In a clean-room machine, a wafer robot, two cassettes and two vacuum spindles must keep their places relative to one another on a single platform, 30 of which are built a year. From the robot's vertical axis (x right, y rearward), its lift tube of 100 rises through the centre and its mast, 148 x 26, hangs below at y 98 to 124; spindle housings with spigots of 59.95 stand at (±425, 240), each cassette stands near (±200, −395) on three legs with M16 studs, and cables with M12 plugs and a bowl's drain hose at (555, 220) pass down. The riser of the right spindle's splash shield, 116 x 36, stands at (425, 25), and a notch sensor's post, with one more M16 stud, at (−555, 314). A motor bridge is screwed under each spindle, and an earth lug under the platform at (−420, −90). The platform is lifted in with robot, spindles and cassette stands already on it. A beam at y −542 to −504 and a ledge 540 wide at y 305 to 345 support it from below, the load is about 1,300 N, and the frame leaves x ±624 and y −541 to 345.

The robot works from taught positions, so what matters is that everything it visits stays put relative to its axis. One plate, milled on a portal, fixes those positions by machining instead of by adjustment. Aluminium 6061, anodised, stands stray water and sheds no rust. But the anodic film insulates, and an earth lug screwed down on it would have no sure contact. So a seat of 16 round the M6 hole at (−420, −90) underneath is masked before anodising, and gets a smear of contact grease as the lug goes on.

The plate is 1,230 x 883, which leaves 2 to the structures before and behind it. It is 20 thick, so the leg studs get 16 of thread. Taking only a strip as wide as the ledge, with the whole load at mid-span, the sag is 1,300 x 809³ / (48 x 69,000 x 360,000) = about 0.6 mm. Nearly all of that load stands still, so teaching the robot takes most of the sag out.

Bores of 60 centre the two spindle housings. A groove 3 deep and 26.1 wide underneath squares up the mast. The centre hole is 104, with a seat of 110 for a wiper on the lift tube. Holes of 24 pass an M12 plug, and one of 56 passes the drain hose with its clip. The heads of the mounting screws lie below the surface.

Four M10 holes take lifting eyes, the front two at x ±480 and the rear two further out, at (±540, 40). At (480, 40) the right one would lie under the shield's riser, which reaches to x 483 and y 43, and the fitted deck couldn't be slung level. The hook must hang at least 1.7 m over the plate: on shorter slings, the one at (540, 40) would lean on the shield's arm, whose edge lies at x 477, 195 above the plate (195 x 540 / 63 = 1,671).

The part in build123d (millimetres):

```python
"""Deck."""

import math
from build123d import *

FRONT_DEPTH = 80
TUBE = 38.1
WAFER_D = 300
DECK_Z, DECK_T = 780, 20  # top of base and deck: the heights of the works count from here
WORK_Z = 220  # chuck faces and cassette seats
TABLE_Y = 1450
ROBOT_Y = 660
CASSETTE_X, CASSETTE_Y = 200, 265
STATION_X, STATION_Y = 425, 900  # centring station on the left, spinner on the right
ADD, CUT = Mode.ADD, Mode.SUBTRACT
RIGHT = (1, 0, 0)
BACK = (0, 1, 0)
UP = (0, 0, 1)
DOWN = (0, 0, -1)
HERE = Location()
G_EIGHTH, G_QUARTER, G_HALF = 9.73, 13.16, 20.96  # pipe threads, ISO 228
PITCH = {3: 0.5, 4: 0.7, 5: 0.8, 6: 1, 8: 1.25, 10: 1.5, 12: 1.75, 16: 2, 20: 2.5, 24: 3, G_EIGHTH: 0.907, G_QUARTER: 1.337, G_HALF: 1.814}
CLEAR = {3: 3.4, 4: 4.5, 5: 5.5, 6: 6.6, 8: 9, 10: 11, 12: 13.5, 16: 17.5}
HEAD = {3: 5.5, 4: 7, 5: 8.5, 6: 10, 8: 13, 10: 16, 12: 18, 16: 24}


class Screws:
    """A set of screws, with the places where their heads bear."""

    def __init__(self, kind, d, length, seats):
        self.kind, self.d, self.length, self.seats = kind, d, length, seats


def frame(origin, z=UP, x=None):
    """A place at origin whose z and x point these ways."""
    return Location(Plane(origin, x_dir=x or (BACK if abs(z[0]) > 0.5 else RIGHT), z_dir=z))


def places(at):
    """One place or point, or a list of them, as a list of places."""
    return [p if isinstance(p, Location) else Location(p) for p in (at if isinstance(at, list) else [at])]


def each(outer, inner):
    return [a * b for a in places(outer) for b in places(inner)]


def seen_from(origin, at=HERE):
    return each(origin.inverse(), at)


def pm(size, middle=0):
    return (middle - size, middle + size)


def polar(r, angle, z=0):
    return (r * math.cos(math.radians(angle)), r * math.sin(math.radians(angle)), z)


def ring(d, count, z=0, start=0):
    return [polar(d / 2, start + 360 * k / count, z) for k in range(count)]


def grid(xs, ys, zs=0):
    xs, ys, zs = (v if isinstance(v, (tuple, list, range)) else [v] for v in (xs, ys, zs))
    return [(x, y, z) for x in xs for y in ys for z in zs]


def row(count, pitch, middle=0):
    return [middle + (k - (count - 1) / 2) * pitch for k in range(count)]


def outline(points):
    """A face through corners (u, v) or (u, v, radius)."""
    corners, edges = [], []
    for before, corner, after in zip(points[-1:] + points[:-1], points, points[1:] + points[:1]):
        at, r = Vector(corner[:2]), corner[2] if len(corner) > 2 else 0
        a, b = (Vector(before[:2]) - at).normalized(), (Vector(after[:2]) - at).normalized()
        half = math.radians(a.get_angle(b)) / 2
        corners.append([at + a * (r / math.tan(half)), at + (a + b).normalized() * (r / math.sin(half) - r), at + b * (r / math.tan(half))] if r else [at])
    for corner, after in zip(corners, corners[1:] + corners[:1]):
        if len(corner) == 3:
            edges.append(Edge.make_three_point_arc(*corner))
        if (after[0] - corner[-1]).length > 1e-6:
            edges.append(Edge.make_line(corner[-1], after[0]))
    return Face(Wire(edges))


def prism(points, span, axis="z", at=HERE, mode=ADD):
    """Extrudes an outline over span: points are (x, y) along z, (y, z) along x, (x, z) along y."""
    plane, way = {"z": (Plane.XY, 1), "x": (Plane.YZ, 1), "y": (Plane.XZ, -1)}[axis]
    for place in places(at):
        start = Plane(place * plane.offset(way * span[0]).location)
        with BuildSketch(start) as section:
            add(outline(points))
        extrude(section.sketch, amount=way * (span[1] - span[0]), dir=start.z_dir, mode=mode)


def block(x, y, z, r=0, axis="z", at=HERE, mode=ADD):
    """A box between these limits; its edges along axis are rounded with r."""
    if r:
        u, v, span = {"z": (x, y, z), "x": (y, z, x), "y": (x, z, y)}[axis]
        prism([(u[0], v[0], r), (u[1], v[0], r), (u[1], v[1], r), (u[0], v[1], r)], span, axis, at, mode)
    else:
        with Locations(*each(at, (sum(x) / 2, sum(y) / 2, sum(z) / 2))):
            Box(*(abs(b - a) for a, b in (x, y, z)), mode=mode)


def pocket(x, y, z, r=0, axis="z", at=HERE):
    block(x, y, z, r, axis, at, CUT)


def disc(d, z0, z1, at=HERE, mode=ADD):
    with Locations(*each(at, (0, 0, (z0 + z1) / 2))):
        Cylinder(d / 2, abs(z1 - z0), mode=mode)


def bore(d, z0, z1, at=HERE):
    disc(d, z0, z1, at, CUT)


def screws(d, length, points, way=UP, kind="Cap"):
    """A set of screws whose heads bear at these points and look this way."""
    return Screws(kind, d, length, [frame(p, way) for p in points])


def holes(joint, at=HERE, sunk=0):
    """Clearance holes for a set of screws, counterbored over the heads by sunk."""
    bore(CLEAR[joint.d], -joint.length, 0, each(at, joint.seats))
    if sunk:
        bore(HEAD[joint.d] + (1 if joint.d < 8 else 2), 0, sunk, each(at, joint.seats))


def taps(joint, at=HERE):
    """Tapped holes for a set of screws, four pitches deeper than their tips."""
    bore(joint.d, -joint.length - 4 * PITCH[joint.d], 0, each(at, joint.seats))


def point(place, p=(0, 0, 0)):
    return [round(v, 4) for v in (place * Location(p)).position]


GUIDED = 53
CYLINDER_PORT_Z = 40
AT_TABLE = Pos(0, TABLE_Y, DECK_Z)
STUD = 16
BASE_Y = (-445, 745)
LEDGE_SCREWS = screws(8, 30, grid((-230, -110, 230), BASE_Y[0] - 20, -9))
LUG_T = 1.5
AT_DECK = Pos(0, ROBOT_Y, DECK_Z)
LIFT_TOP = 90
LIFT_RANGE = (-50, 250)
LIFT_TUBE = 380
LIFT_BLOCK = 166
BUFFER = 20
MAST_Y = 100
MAST_FOOT = LIFT_TOP + LIFT_RANGE[0] - LIFT_TUBE - LIFT_BLOCK - BUFFER
LIFT_BUFFERS = [Pos(0, 62, MAST_FOOT), frame((0, 66, -DECK_T), DOWN)]
MAST_SCREWS = screws(8, 30, grid(row(3, 60), MAST_Y + 11, -9))
LIFT_TUBE_D = 100
WIPER = (110, 7)
MAST_HALF, MAST_FACES, MAST_TOP = 74, (MAST_Y - 2, MAST_Y + 24), 3 - DECK_T
STATION_BEARING = math.degrees(math.atan2(STATION_Y - ROBOT_Y, STATION_X))
CENTRING, SPINNER = Pos(-STATION_X, STATION_Y - ROBOT_Y) * Rot(0, 0, -STATION_BEARING), Pos(STATION_X, STATION_Y - ROBOT_Y) * Rot(0, 0, -90)
STATION_PILOT = 60
BRIDGE_Z = -72
SHIELD_LIFT = 100
SHIELD_TOP = 190
JAW_SEAT = 40
RISER = SHIELD_TOP - SHIELD_LIFT - GUIDED
AT_SHIELD_CYLINDER = Pos(215, 0, RISER) * Rot(0, 0, -90)
BOWL_DRAIN = (20, 130)
AT_NOTCH_POST = CENTRING * Pos(0.5 - WAFER_D / 2, 0)
STATION_SCREWS = screws(6, 25, ring(92, 3, 10, 60))
BRIDGE_SCREWS = screws(6, 65, grid((-30, 130), pm(45), BRIDGE_Z), DOWN)
RISER_SCREWS = screws(5, 55, grid(pm(50), 0, 8))
DECK_HALF, DECK_FRONT = 615, FRONT_DEPTH + TUBE
STANDS = [Pos(x, CASSETTE_Y - ROBOT_Y, WORK_Z) for x in pm(CASSETTE_X)]
STAND_LEGS = [(-135, -90), (135, -90), (0, 55)]
DECK_SCREWS = screws(6, 16, grid((-560, 0, 560), DECK_FRONT + TUBE / 2 - ROBOT_Y, -9))
STAND_SENSOR = (60, 30)
DECK_SPAN, MAST_SLOT = (DECK_FRONT + 2 - ROBOT_Y, TABLE_Y + BASE_Y[0] - 2 - ROBOT_Y), (pm(MAST_HALF + 10), (MAST_FACES[0] - 0.05, MAST_FACES[1] + 0.05))
DECK_WAYS, BRUSH_WAY = grid(pm(570), -60), (187.5, 240, 0)  # holes for cables and tubes
LOCK_WAYS, SENSOR_WAYS, BRUSH_LEAD_WAY = grid(pm(590), 215 - ROBOT_Y), [(*point(at, (*STAND_SENSOR, 0))[:2], 0) for at in STANDS], (400, 318, 0)
JAW_WAYS = [tuple(point(CENTRING, (0, y, 0))) for y in pm(-JAW_SEAT - CYLINDER_PORT_Z)]
AT_BOWL_WAY, BOWL_WAY = SPINNER * Pos(*BOWL_DRAIN), 56  # with room for the drain hose's clip
DECK_EARTH = screws(6, 14, [(-420, -90, -DECK_T - LUG_T)], DOWN)

with BuildPart() as p:
    block(pm(DECK_HALF), DECK_SPAN, (-DECK_T, 0), 10)
    bore(LIFT_TUBE_D + 4, -DECK_T, 0)
    bore(WIPER[0], -WIPER[1], 0)
    pocket(*MAST_SLOT, (-DECK_T, MAST_TOP), 8)
    bore(10, -DECK_T, 0, grid(pm(480), -420) + grid(pm(540), 40))  # M10 for lifting eyes; the rear ones clear the shield's riser
    bore(STATION_PILOT, -DECK_T, 0, [CENTRING, SPINNER])
    bore(32, -DECK_T, 0, DECK_WAYS)
    bore(BOWL_WAY, -DECK_T, 0, AT_BOWL_WAY)
    bore(9, -DECK_T, 0, BRUSH_WAY)
    bore(24, -DECK_T, 0, [*LOCK_WAYS, *SENSOR_WAYS, *JAW_WAYS, BRUSH_LEAD_WAY])  # an M12 plug passes
    taps(DECK_EARTH)  # a seat of 16 round it is masked before anodising
    bore(6, -14, 0, LIFT_BUFFERS[1])
    holes(DECK_SCREWS, sunk=10)
    holes(LEDGE_SCREWS, seen_from(AT_DECK, AT_TABLE), 10)
    holes(MAST_SCREWS, sunk=10)
    bore(STUD, -DECK_T, 0, [*each(grid(pm(CASSETTE_X), CASSETTE_Y - ROBOT_Y), STAND_LEGS), AT_NOTCH_POST])
    bore(STATION_SCREWS.d, -40, 0, each([CENTRING, SPINNER], STATION_SCREWS.seats))
    taps(BRIDGE_SCREWS, [CENTRING, SPINNER])
    taps(RISER_SCREWS, SPINNER * AT_SHIELD_CYLINDER)

result = p.part
```
